The pack on a load-carrying exoskeleton stands on a shelf, and two ties keep its top from tipping away from the frame. Each goes round the frame's top bar, which is 52 mm high and 8 mm thick, and is sewn to the pack behind it. On the bar's front it closes in a ladder lock for 25 mm webbing, midway up, with two 4 mm round bars 14 mm apart and their centres 4 mm off the bar's face. With 68 kg in the pack and the trunk leaning back by 20 degrees, a tie may be pulled with 120 N. It must be tightened by hand, without tools. Four a year.

Webbing suits this: it bends round the bar, sews to the pack and grips in the lock. I take nylon, 25 mm wide to fill the lock and 2 mm thick. 120 N over 50 mm² is only 2.4 MPa.

The strap is cut flat, 204 mm long, with a hot knife that seals its ends. It needs no shaping: it bends as it is threaded, and sits close round the bar when its tail is pulled. In place it has a 52 mm run up the back, a half turn of 4 mm inside radius at each edge to suit the 8 mm thickness, and 19 mm along the front to each of the lock's bars. There it folds back with a 2 mm radius, which fits the 4 mm bars. One end is 14 mm long, just enough to sew down. The other is a 50 mm tail to pull.

The part in build123d (millimetres):

```python
"""Pack tie. Goes right round the frame's top bar, and closes in a ladder lock. From the short end's tip, x points down the bar and z forward."""

from build123d import *

BACK_T = 8
TOP_BAR = (500, 552)
WEBBING = 2
BAR_D = 4
LADDER_PITCH = 14
FOLD = (-180, BAR_D / 2)
WEB_W = 25


def strip_ends(run, t):
    """Where each stretch of a strip begins, and where the last ends. It starts along +x, on z = 0; a positive angle bends it toward its own +z, a negative one away."""
    places = [Location()]
    for step in run:
        places.append(places[-1] * (Pos(0, 0, t + step[1]) * Rot(0, -step[0], 0) * Pos(0, 0, -t - step[1]) if isinstance(step, tuple) and step[0] > 0 else
                                    Pos(0, 0, -step[1]) * Rot(0, -step[0], 0) * Pos(0, 0, step[1]) if isinstance(step, tuple) else Pos(step, 0, 0)))
    return places


BAR_H = TOP_BAR[1] - TOP_BAR[0]
TIE = [14, FOLD, (BAR_H - LADDER_PITCH) / 2, (180, BACK_T / 2), BAR_H, (180, BACK_T / 2), (BAR_H - LADDER_PITCH) / 2, FOLD, 50]
run = TIE
width = WEB_W
t = WEBBING

ends = strip_ends(run, t)
with BuildPart() as part:
    with BuildSketch(Plane.XZ):
        with BuildLine():
            flat = lambda place, z: ((place * Pos(0, 0, z)).position.X, (place * Pos(0, 0, z)).position.Z)
            for step, a, b in zip(run, ends, ends[1:]):
                for z in (0, t):
                    if isinstance(step, tuple):
                        ThreePointArc(flat(a, z), flat(a * strip_ends([(step[0] / 2, step[1])], t)[1], z), flat(b, z))
                    else:
                        Line(flat(a, z), flat(b, z))
            for end in (ends[0], ends[-1]):
                Line(flat(end, 0), flat(end, t))
        make_face()
    extrude(amount=width / 2, both=True)

result = part.part
```
